A flat belt in a saw is kept tight by an idler on a sprung rocker. This part is the rocker; 600 are needed a year.

Interfaces, in one line, measured from the pivot:
- Pivot: a fixed shoulder pin, 9.95 mm in diameter and 5.4 mm long under its head. The rocker swings up to 9.8° each way.
- Idler stud: 29 mm to one side, with a 9.95 mm spigot and a 15 mm shoulder, to be joined rigidly. It is planned in leaded free-cutting steel, 11SMnPb30. The belt runs 28 mm out from the rocker's face.
- Spring pin: 35.5 mm to the other side, a 6 mm grooved pin pressed in. The spring pulls 46 N at right angles to the line.

The belt must run true, so the rocker may not twist noticeably. It works in wood dust and is not serviced.

The spring's 46 N on 35.5 mm balances 56 N at the idler, 29 mm out. Because the belt runs beside the plate, this also twists it by about 1.7 N m.

A flat plate does the job: mild steel, to which the stud can be welded, laser-cut and then blackened. The stud must be made of a weldable mild steel too, such as S235, instead of the planned 11SMnPb30: welds on leaded free-cutting steel tend to crack. The plate is 5 mm thick, which leaves 0.4 mm of play under the pin's head. The twist causes less than 20 MPa beside the pivot hole. But it also takes up the pivot's slack: a 10 mm hole only 5 mm long on a 9.95 mm pin would let the rocker lean by 0.05 / 5 = 0.01 rad, or 0.6°, which misses the need for no noticeable twist. The pivot hole is therefore reamed to 9.97 mm, which leaves 0.02 / 5 = 0.004 rad, or 0.2°: only 0.1 mm at the belt, 28 mm out.

The outline follows the load. It is 26 mm wide at the pivot and tapers to 16 mm at the spring's end and 22 mm at the idler's, with about 6 mm of metal or more round every hole. The three holes, drawn as 6, 9.97 and 10 mm, are reamed after cutting: the pressed pin and the pivot need a rounder, straighter bore than a laser leaves, and the idler's stud has to stand square.

The model, in CadQuery:

```python
"""Tensioner plate. Its pivot is at x = 77.5, z = -33.5, with the idler towards +x; the stud's shoulder meets the face at y = 0."""

import cadquery as cq

IDLERS = [(106.5, -33.5), (179, -55)]
TENSIONER = (77.5, -33.5)
TENSIONER_PINS = [(42, -33.5), (42, -85.5)]
LINK_T = 5


def holes(centres, d):
    return cq.Workplane("XZ").pushPoints(centres).circle(d / 2).extrude(-LINK_T)


def make_tensioner_plate():  # swings the first idler into the flat belt's slack side
    (x0, z), x1 = TENSIONER_PINS[0], IDLERS[0][0]
    plate = (
        cq.Workplane("XZ")
        .polyline([
            (x0 - 9, z - 8),
            (TENSIONER[0], z - 13),
            (x1 + 11, z - 11),
            (x1 + 11, z + 11),
            (TENSIONER[0], z + 13),
            (x0 - 9, z + 8),
        ])
        .close()
        .extrude(-LINK_T)
        .edges("|Y and (<Z or >Z)").fillet(20)
        .edges("|Y and <X").fillet(7)
        .edges("|Y and >X").fillet(10)
    )
    # The pivot hole fits its 9.95 pin closely, so that the belt can make the rocker lean by only 0.2 degrees
    return plate.cut(holes([TENSIONER_PINS[0]], 6)).cut(holes([TENSIONER], 9.97)).cut(holes([IDLERS[0]], 10))


result = make_tensioner_plate()
```
